Each side of a robot's wrist fork has an open chamber, one with a running belt and one with cables, that needs a removable lid against dust and fingers. The chamber's flat rim, the datum, is 9 mm wide, or 6.8 mm round the larger end on the belt side, and follows two round ends of 56 and 62 mm outer radius, 143 mm apart, joined by straight flanks; M3 threads lie in it 4 mm inside the edge, three round each end (one at its tip and one to each side, 90° from it on the smaller end and 92° on the larger), and parts inside rise up to 15 mm above it. A foam gasket, 1 mm thick when squeezed, lies between. The two rims are otherwise mirror images, the wrist gets knocked in use, and 3,000 lids are needed a year.

The outline is symmetrical about its long axis, so one lid turned over fits both sides, and a single mould makes all 3,000. Injection moulding in ABS V0 gives a tough, flame-retardant shell.

It is 18 mm high with a 2.5 mm wall. Over the 1 mm gasket this leaves 16.5 mm above the rim, 1.5 mm clear of the tallest parts. The 2° draft lets it leave the mould, and the top edge is rounded at 10 mm so that knocks glance off.

At each M3 screw the wall steps inward to form a pocket with a 3 mm seat and 1.8 mm walls, so the heads are sunk. The holes are 4.8 mm across, to take a sleeve that stops the screw from crushing foam and plastic. The gate lies under the rim, out of sight. There the rim is thickened to 3.1 mm, so the gasket can be notched round the gate mark and still seal behind it.

CAD program (CadQuery, mm):

```python
"""Wrist cover. z = 0 is its underside, which lies on the gasket, 1 mm above the fork's rim; the lid rises along +z.
x runs along the lid's long axis, with the centres of the round ends at 577 and 720."""

from math import acos, cos, degrees, radians, sin
import cadquery as cq

FOREARM_LENGTH = 720  # x of the larger round end's centre
DRAFT = 2


def polar(radius, angle):
    return radius * cos(radians(angle)), radius * sin(radians(angle))


COVER_WALL, COVER_SEAT = 2.5, 3
GATE_WIDTH = 12
GATE_RELIEF, GATE_LAND = 1.8, 1.3  # the gasket is notched clear of the gate's vestige, and seals on the rim behind it
LIMITER_D = 4.5
OVAL = ((577, 56), (FOREARM_LENGTH, 62))  # the round ends: x of the centre, and outer radius
WRIST_COVER_HEIGHT, WRIST_COVER_EDGE = 18, 10
OVAL_FLANK = degrees(acos((OVAL[0][1] - OVAL[1][1]) / (OVAL[1][0] - OVAL[0][0])))
WRIST_COVER_GATE = cq.Plane(
    cq.Location((OVAL[1][0], 0, 0))
    * cq.Location((0, 0, 0), (0, 0, 1), OVAL_FLANK - 90)
    * cq.Location((-15, OVAL[1][1], 0))
)
WRIST_COVER_BOLTS = [(x + u, v) for (x, r), angles in zip(OVAL, ((90, 180, 270), (-92, 0, 92))) for u, v in (polar(r - 4, a) for a in angles)]


def two_circles(first, second):
    """The outline round two circles (x, radius) on the X axis."""
    (x0, r0), (x1, r1) = first, second
    u, v = polar(1, degrees(acos((r0 - r1) / (x1 - x0))))
    return (
        cq.Workplane("XY")
        .moveTo(x0 + r0 * u, r0 * v)
        .threePointArc((x0 - r0, 0), (x0 + r0 * u, -r0 * v))
        .lineTo(x1 + r1 * u, -r1 * v)
        .threePointArc((x1 + r1, 0), (x1 + r1 * u, r1 * v))
        .close()
    )


def oval(inset=0):
    return two_circles(*((x, r - inset) for x, r in OVAL))


def bolt_notch(x, y, inset):
    """The drafted clearance round a bolt, open toward the lid's rim."""
    out = (x - min(max(x, OVAL[0][0]), OVAL[1][0]), y, 0)
    foot = 0 if inset else COVER_SEAT
    notch = cq.Workplane(cq.Plane((x, y, foot), out, (0, 0, 1)))
    for rise, wider in ((0, 0), (WRIST_COVER_HEIGHT + 1 - foot, 0.7)):
        w = 3.5 + inset * 0.7 + wider
        notch = (
            notch.workplane(offset=rise)
            .moveTo(12 + wider, -w)
            .lineTo(12 + wider, w)
            .lineTo(-0.5, w)
            .tangentArcPoint((-w, 0.5), relative=False)
            .lineTo(-w, -0.5)
            .tangentArcPoint((-0.5, -w), relative=False)
            .close()
        )
    return notch.loft()


def wrist_cover_body(inset=0):
    """The outside, or with inset the room under it."""
    top = WRIST_COVER_HEIGHT - inset
    body = oval(inset).extrude(top, taper=DRAFT).faces(">Z").edges().fillet(WRIST_COVER_EDGE - inset)
    if inset:
        gate = cq.Sketch().rect(GATE_WIDTH + 10, 2 * (GATE_RELIEF + GATE_LAND)).vertices().fillet(2).reset()
        body = body.cut(cq.Workplane(WRIST_COVER_GATE).placeSketch(gate).extrude(top, taper=-DRAFT))
    for x, y in WRIST_COVER_BOLTS:
        body = body.cut(bolt_notch(x, y, inset))
    return body


bolt_holes = cq.Workplane("XY").pushPoints(WRIST_COVER_BOLTS).circle((LIMITER_D + 0.3) / 2).extrude(COVER_SEAT)

result = wrist_cover_body().cut(wrist_cover_body(COVER_WALL)).cut(bolt_holes)
```
